- Dark surround of the right eye on a robot's white face. It gives the face an expression that a class can read from a distance.
- Datum: eye centre, seen from the front; the face's middle is 13 mm toward +x.
- The eye is a round sensor can of 16 mm that projects 3.9 mm from the face. It must slide out backward for service, and its open front must stay free.
- The face is flat, 53 × 29 mm with 11 mm corners, and its edges are rounded by 2.5 mm. The eyes are at mid height. The patch may overhang it by up to 8 mm.
- A mirrored patch surrounds the other eye; the two must not touch.
- No load but fingers. 400 a year.

This is a flat shape with a hole, so it is routed from dark grey ABS sheet. At 2 mm thick it leaves the can standing 1.9 mm proud, so nothing shades the sensor.

The bore is 16.3 mm: the can slides free, and the patch stays cemented to the face.

An even ring would look blank. The outline is an egg, with a lobe of 11.5 mm radius up and outward and a tip of 3.8 mm radius down and inward. The edge above is a straight brow, the one below a 19.5 mm arc. The lobe overhangs the side of the face by 5 mm, which makes the eyes look larger. The tip stops 0.7 mm short of the middle, so the pair stays 1.4 mm apart.

The brow passes close to the bore and leaves only 0.7 mm there. That strip is fragile until it is cemented down.

The model, in CadQuery:

```python
"""Right eye patch."""

import cadquery as cq

PATCH_T, PATCH_BORE = 2, 16.3  # free on the can, cemented to the face
PATCH_LOBE, PATCH_LOBE_R, PATCH_TIP, PATCH_TIP_R, PATCH_BELLY = (7, 4.3), 11.5, (-8.5, -2.4), 3.8, 19.5


def patch_outline():
    """An egg round the transducer, its lobe toward +x: straight above, bellied below."""
    lobe, tip = cq.Vector(PATCH_LOBE), cq.Vector(PATCH_TIP)
    span = (lobe - tip).Length
    way = (lobe - tip) * (1 / span)
    up = cq.Vector(-way.y, way.x)
    slope = (PATCH_LOBE_R - PATCH_TIP_R) / span
    normal = up * (1 - slope ** 2) ** 0.5 - way * slope
    to_tip, to_lobe = PATCH_BELLY - PATCH_TIP_R, PATCH_BELLY - PATCH_LOBE_R
    along = (to_tip ** 2 - to_lobe ** 2 + span ** 2) / (2 * span)
    centre = tip + way * along + up * (to_tip ** 2 - along ** 2) ** 0.5
    brow_start = lobe + normal * PATCH_LOBE_R
    brow_end = tip + normal * PATCH_TIP_R
    nose_end = centre + (tip - centre) * (PATCH_BELLY / to_tip)
    belly_end = centre + (lobe - centre) * (PATCH_BELLY / to_lobe)
    return (
        cq.Workplane("XY")
        .moveTo(brow_start.x, brow_start.y)
        .lineTo(brow_end.x, brow_end.y)
        .tangentArcPoint(nose_end, relative=False)
        .tangentArcPoint(belly_end, relative=False)
        .tangentArcPoint(brow_start, relative=False)
        .close()
        .moveTo(0, 0)
        .circle(PATCH_BORE / 2)
    )


def make_left_patch():
    return patch_outline().extrude(PATCH_T)


result = make_left_patch().mirror("YZ")
```
